All four wheels of a toy stunt car use this hub, which carries a hollow soft tyre 67 mm across and 32 wide. Distances run outward from the tyre's middle. The tyre's bore is 34 mm, with beads at ±13 and five grooves that grow from 2.5 mm wide and 1.25 deep at the middle to 3.2 wide and 1.6 deep at the beads. A separate inner rim with a spigot 31.6 mm across and 3 long is cemented in from -13.1 and holds the inner bead.

The wheel is pressed onto a sleeve with a hexagon 6 mm across flats from -9 to 2, and onto a steel shaft beyond it, 2.5 mm with a knurl of 2.7 over the crests, that ends at 7.5. It takes 0.25 N m of drive, 40 N knocks and a 90 N pull. It is the wheel's visible face. Indoor use; 400,000 a year.

The hub is one ABS moulding, since ABS looks good and takes cement for the inner rim.

- **Barrel:** 34 mm outside and open at the inner end for the rim's spigot, with a small chamfer at its mouth. Its wall grows from about 1 mm there toward the face. A flange of 20 mm radius holds the outer bead.
- **Drive:** a hexagonal socket 6.1 mm across flats takes the torque from the sleeve, and five tapered ribs pass it to the tyre's grooves.
- **Grip:** beyond the socket a 2.47 mm bore runs to the shaft's end, and the knurl cuts into it. The interference is small because ABS cracks under lasting strain. That this holds 90 N needs a pull test.
- **Face:** dished, 2 mm thick, with five windows that leave five spokes and save plastic. It stays 1.2 mm inside the tyre's side.

A 1.2 mm hole lets air out during pressing. The hub parts at the flange's edge and needs no slide.

The part in build123d (millimetres):

```python
"""Hub."""

from math import cos, radians, sin, sqrt, tan
from build123d import *

TRACK = 110
DRAFT, DEEP_DRAFT, PIN_DRAFT = 1, 0.6, 0.8
LEAD = 0.3
BEAD_R = 17
BEAD_Z = 13
KEYS, KEY_W, KEY_H, KEY_TURN = 5, 2.4, 1.2, 187  # ribs on the barrel that drive the tyre, in grooves of its bore
FLANGE_R, HUB_Z, DISH_Z, DISH_T, SPOKES = 20, 14.8, 9.2, 2, 5
HUB_GRIP = 0.03
BARREL_IN = 15.85
BARREL_LEAD = 0.5
WINDOW_IN, WINDOW_OUT, WINDOW_W = 9.3, 15.5, 9.6
SLEEVE_Y = 35.3
SLEEVE_ROUND = 10.7
SLEEVE_HEX = 11
SLEEVE_AF = 6
SEAT_D = 2.5
AXLE_HALF = 62.5
CUT = Mode.SUBTRACT


def polar(radius, angle):
    return radius * cos(radians(angle)), radius * sin(radians(angle))


def pin(d, z0, z1, at=(0, 0), draft=DRAFT):
    """A round boss or core pin, d across at z0, that narrows toward z1; a negative draft widens it."""
    plane, length = Plane((*at, z0), (1, 0, 0), (0, 0, z1 - z0)), abs(z1 - z0)
    return Solid.make_cone(d / 2, d / 2 - length * tan(radians(draft)), length, plane) if draft else Solid.make_cylinder(d / 2, length, plane)


def lead_in(d, z, way):
    """The chamfer at the mouth z of a bore that runs up (way 1) or down."""
    return pin(d + 2 * LEAD, z, z + way * (LEAD + 0.1), draft=45)


def drafted(outline, z0, z1, inset=0.0, draft=DRAFT):
    """A flat outline, drawn in by inset, as a solid from z0 that narrows toward z1; a negative draft widens it."""
    wire = outline.faces()[0].outer_wire()
    ends = [(wire.offset_2d(-k, Kind.INTERSECTION) if k else wire).moved(Pos(0, 0, z)) for z, k in ((z0, inset), (z1, inset + abs(z1 - z0) * tan(radians(draft))))]
    return Solid.make_loft(ends, ruled=True) if draft else Solid.extrude(Face(ends[0]), (0, 0, z1 - z0))


def rib(x0, x1, y0, y1, z0, z1, draft=DRAFT):
    """A rib or pad with its root at z0."""
    (x0, x1), (y0, y1), lean = sorted((x0, x1)), sorted((y0, y1)), abs(z1 - z0) * tan(radians(draft))
    ends = [Wire.make_polygon([(x0 + k, y0 + k, z), (x1 - k, y0 + k, z), (x1 - k, y1 - k, z), (x0 + k, y1 - k, z)]) for z, k in ((z0, 0), (z1, lean))]
    return Solid.make_loft(ends, ruled=True)


def keys(grow, z0, z1, draft, turn=0):
    key = rib(BEAD_R - 0.6, BEAD_R + KEY_H + grow, -KEY_W / 2 - grow, KEY_W / 2 + grow, z0, z1, draft)
    return [key.rotate(Axis.Z, turn + 360 * k / KEYS) for k in range(KEYS)]


def hexagon(across_flats):
    with BuildSketch() as sketch:
        RegularPolygon(across_flats / 2, 6, major_radius=False)
    return sketch.sketch


mouth, lean = SLEEVE_Y + SLEEVE_ROUND - TRACK / 2, BEAD_Z * tan(radians(DEEP_DRAFT))
with BuildPart() as hub:
    with BuildSketch(Plane.XZ):  # barrel, flange and dished face
        with BuildLine():
            Polyline((3, DISH_Z - DISH_T), (BARREL_IN - 2 * lean, BEAD_Z + 0.5 - DISH_T), (BARREL_IN, BARREL_LEAD - BEAD_Z - 0.1),
                     (BARREL_IN + BARREL_LEAD, -BEAD_Z - 0.1), (BEAD_R - lean, -BEAD_Z - 0.1), (BEAD_R + lean, BEAD_Z + 0.03),
                     (FLANGE_R, BEAD_Z + 0.55), (FLANGE_R - 0.02, HUB_Z - 0.7))
            RadiusArc((FLANGE_R - 0.02, HUB_Z - 0.7), (FLANGE_R - 0.7, HUB_Z), -0.72)
            Polyline((FLANGE_R - 0.7, HUB_Z), (BEAD_R, HUB_Z), (BEAD_R - 0.7, HUB_Z - 1.1), (3, DISH_Z), (3, DISH_Z - DISH_T))
        make_face()
    revolve(axis=Axis.Z)
    add(keys(0.18, BEAD_Z + 0.35, 3 - BEAD_Z, PIN_DRAFT, KEY_TURN))
    add(pin(9.6, DISH_Z, mouth, draft=DEEP_DRAFT))
    add(pin(6.2, DISH_Z - 1, DISH_Z + 1.4, draft=3))
    add([pin(1.8, DISH_Z - 0.5, DISH_Z + 1.2, polar(3, 60 * k), 3) for k in range(6)])  # wheel nuts
    with BuildSketch(mode=Mode.PRIVATE) as window:
        edge = sqrt(WINDOW_OUT**2 - (WINDOW_W / 2) ** 2)
        with BuildLine():
            ThreePointArc((edge, -WINDOW_W / 2), (WINDOW_OUT, 0), (edge, WINDOW_W / 2))
            Line((edge, WINDOW_W / 2), (WINDOW_IN + 1.5, 2.6))
            ThreePointArc((WINDOW_IN + 1.5, 2.6), (WINDOW_IN, 0), (WINDOW_IN + 1.5, -2.6))
            Line((WINDOW_IN + 1.5, -2.6), (edge, -WINDOW_W / 2))
        make_face()
    add([drafted(window.sketch, 0, HUB_Z, draft=0).rotate(Axis.Z, 360 * k / SPOKES) for k in range(SPOKES)], mode=CUT)
    floor = mouth + SLEEVE_HEX + 0.2  # clear of the sleeve's end
    add(drafted(hexagon(SLEEVE_AF + 0.1), mouth, floor, draft=DEEP_DRAFT), mode=CUT)
    add(drafted(hexagon(SLEEVE_AF + 0.1 + 2 * LEAD), mouth, mouth + LEAD + 0.1, draft=45), mode=CUT)
    add(pin(SEAT_D - HUB_GRIP, mouth, AXLE_HALF - TRACK / 2, draft=0), mode=CUT)  # on the knurl beyond the sleeve, up to the shaft's end
    add(lead_in(SEAT_D - HUB_GRIP, floor, 1), mode=CUT)
    add(pin(1.2, 0, HUB_Z, draft=0), mode=CUT)  # lets the air out

result = hub.part
```
